Electronics pan between a rover's axles; one a year. Datum: steering servo's axis, mid-plane, top of two lower rails; x rearward.

- Rails at y = ±50: M4 slot screws at x = -15, 55, 189, 269 clamp servo and driver through the pan.
- Sealed units, M4 from above: y = 130, x = -33, 91, 108, 202, 219, 279; y = -128, x = -32, 86; y = -122, x = 110, 274; y = ±20, x = 89, 149. Together these units weigh 1.6 kg.
- Body sides: inner faces y = ±178.5, M5 screws from outside at x = -2, 284, z = 37.
- Wheel openings spray from x < -59 and x > 294; posts start at x = 293.6.
- Shelves roof it from the body sides in to y = ±101, at z = 106 (left) and 127.5 (right); between them it is open above.
- The crank, 34 mm wide at z = 50 to 56, swings 21 degrees each way out over the front.
- Water must drain.

Spray comes from both ends, so the pan needs end walls as well as a bottom. It is one sheet of aluminium 5052-H32, 1.9 mm thick, laser-cut and folded up on four sides.

The end walls rise to 0.5 mm under the shelves: z = 105.5 on the left and in the middle, z = 127 on the right. The side walls need only reach the body's screws, so they stop at z = 47. They hold M5 clinch nuts, and the bottom holds M4 ones for the units, since nobody can reach behind either. The servo's and driver's screws pass through 4.5 mm holes into the rails, which carry them directly.

The front wall, 49 mm from the servo's axis, has a notch 90 mm wide that starts at z = 46. At full swing the crank's edge is at 49 tan 21° + 17 / cos 21° = 37 mm, so 8 mm stays free beside it and 4 mm below. Spray can enter there, over the end walls between the shelves, and through the slits of 3 to 5 mm at the end walls' edges; the units are sealed.

The folds stop short of the corners, and the openings left drain the pan.

CAD program (FreeCAD, mm):

```python
"""Floor."""

import FreeCAD as App
import Part
from FreeCAD import Vector

SKIN = 1.52
TRAY = 1.9
PLATE = 6.35
BEND_R = 2
BAR = 20  # slotted aluminium profile 20 x 20, slot 5
CLEAR = {2.2: 2.6, 2.5: 2.9, 4: 4.5, 5: 5.5, 6: 6.6}
CLINCH_HOLE = {4: 5.4, 5: 6.4}
SIDE_Y = 180
INNER_Y = SIDE_Y - SKIN
FRONT_WINDOW = (-436, -266, 198)
RECESS_Z = 227
SKIRT_SCREW_X, SKIRT_SCREW_Z = (-209, 77), 137
FRONT_X, REAR_X, AXLE_Z = -373, 147, 130
TOWER_GAP = 68
KNUCKLE_SHOULDER = 20
SERVO_X = -207
SERVO_EARS = (-15, 55)
STEER_Z = AXLE_Z + KNUCKLE_SHOULDER
RAIL_Y, KEEL_Y, KEEL_Z = 91, 50, 90  # top and lower rails
FLOOR_Z = KEEL_Z + BAR / 2
POST_OFF = TOWER_GAP / 2 + PLATE + BAR / 2
POST_X = (FRONT_X - POST_OFF, FRONT_X + POST_OFF, REAR_X - POST_OFF, REAR_X + POST_OFF)
SHELF_Z = {-1: 206, 1: RECESS_Z + 0.5}
WALL_Y = RAIL_Y + BAR / 2
FLOOR_ENDS, CRANK_NOTCH = (FRONT_WINDOW[1] + 10, POST_X[2] - BAR / 2 - 0.5), 45
EAR_OUT = 7
UNITS = {  # middle on the floor, then length, width, height
    "Bus converter": ((-178, 130), (110, 64, 38)), "Brake chopper": ((-52, 130), (80, 50, 30)), "Contactor": ((42, 130), (46, 40, 52)),
    "Stack controller": ((-180, -128), (104, 68, 34)), "Board box": ((-15, -122), (150, 100, 50)),
    "Logic converter": ((-88, 20), (46, 32, 18)), "Radio receiver": ((-88, -20), (46, 26, 14))}
DRIVER_X = 22
DRIVER_EARS = (-40, 40)
X, Y, Z = Vector(1, 0, 0), Vector(0, 1, 0), Vector(0, 0, 1)
BOTH = (-1, 1)


def block(xs, ys, zs):
    return Part.makeBox(abs(xs[1] - xs[0]), abs(ys[1] - ys[0]), abs(zs[1] - zs[0]), Vector(min(xs), min(ys), min(zs)))


def rounded_block(xs, ys, zs, r, way):
    """A block whose two bottom edges along way are rounded."""
    shape = block(xs, ys, zs)
    edges = [e for e in shape.Edges
             if abs(e.CenterOfMass.z - min(zs)) < 1e-6 and abs(e.tangentAt(e.FirstParameter).dot(way)) > 0.99]
    return shape.makeFillet(r, edges)


def drill(d, depth, way, *points):
    return [Part.makeCylinder(d / 2, depth, Vector(*p), way) for p in points]


def unit_screws(name):
    (x, y), (length, _, _) = UNITS[name]
    return [(x + s * (length / 2 + EAR_OUT), y) for s in BOTH]


UNIT_SCREWS = [p for name in UNITS for p in unit_screws(name)]
KEEL_SCREWS = [(x, s * KEEL_Y) for x in (*[SERVO_X + e for e in SERVO_EARS], *[DRIVER_X + e for e in DRIVER_EARS]) for s in BOTH]


def make_floor():
    """The electrics' pan, in the rover's coordinates: the brief's datum is at x = -207, y = 0, z = 100.
    Its end walls shield it from the wheels' spray, and its corners drain"""
    (front, back), rim, fold = FLOOR_ENDS, SKIRT_SCREW_Z + 10, BEND_R + TRAY + 1
    half, low, high = INNER_Y - fold, SHELF_Z[-1] - 0.5, SHELF_Z[1] - 0.5

    # floor and end walls
    ends = rounded_block(FLOOR_ENDS, (-half, half), (FLOOR_Z, high), BEND_R + TRAY, Y)
    ends = ends.cut(rounded_block((front + TRAY, back - TRAY), (-half, half), (FLOOR_Z + TRAY, high), BEND_R, Y))
    ends = ends.cut(block(FLOOR_ENDS, (-half, WALL_Y), (low, high)))
    ends = ends.cut(rounded_block((front, front + TRAY), (-CRANK_NOTCH, CRANK_NOTCH), (STEER_Z - 4, high), 4, X))

    # floor and side walls
    length = (front + fold, back - fold)
    sides = rounded_block(length, (-INNER_Y, INNER_Y), (FLOOR_Z, rim), BEND_R + TRAY, X)
    sides = sides.cut(rounded_block(length, (TRAY - INNER_Y, INNER_Y - TRAY), (FLOOR_Z + TRAY, rim), BEND_R, X))
    walls = [block(FLOOR_ENDS, (s * (INNER_Y - TRAY), s * INNER_Y), (FLOOR_Z + 2 * fold, rim)) for s in BOTH]
    floor = ends.multiFuse([sides, *walls]).removeSplitter()

    holes = drill(CLINCH_HOLE[5], 2 * INNER_Y, Y, *[(x, -INNER_Y, SKIRT_SCREW_Z) for x in SKIRT_SCREW_X])
    holes += drill(CLINCH_HOLE[4], TRAY, Z, *[(*p, FLOOR_Z) for p in UNIT_SCREWS])
    holes += drill(CLEAR[4], TRAY, Z, *[(*p, FLOOR_Z) for p in KEEL_SCREWS])
    return floor.cut(holes)


result = make_floor()
Part.show(result)
```
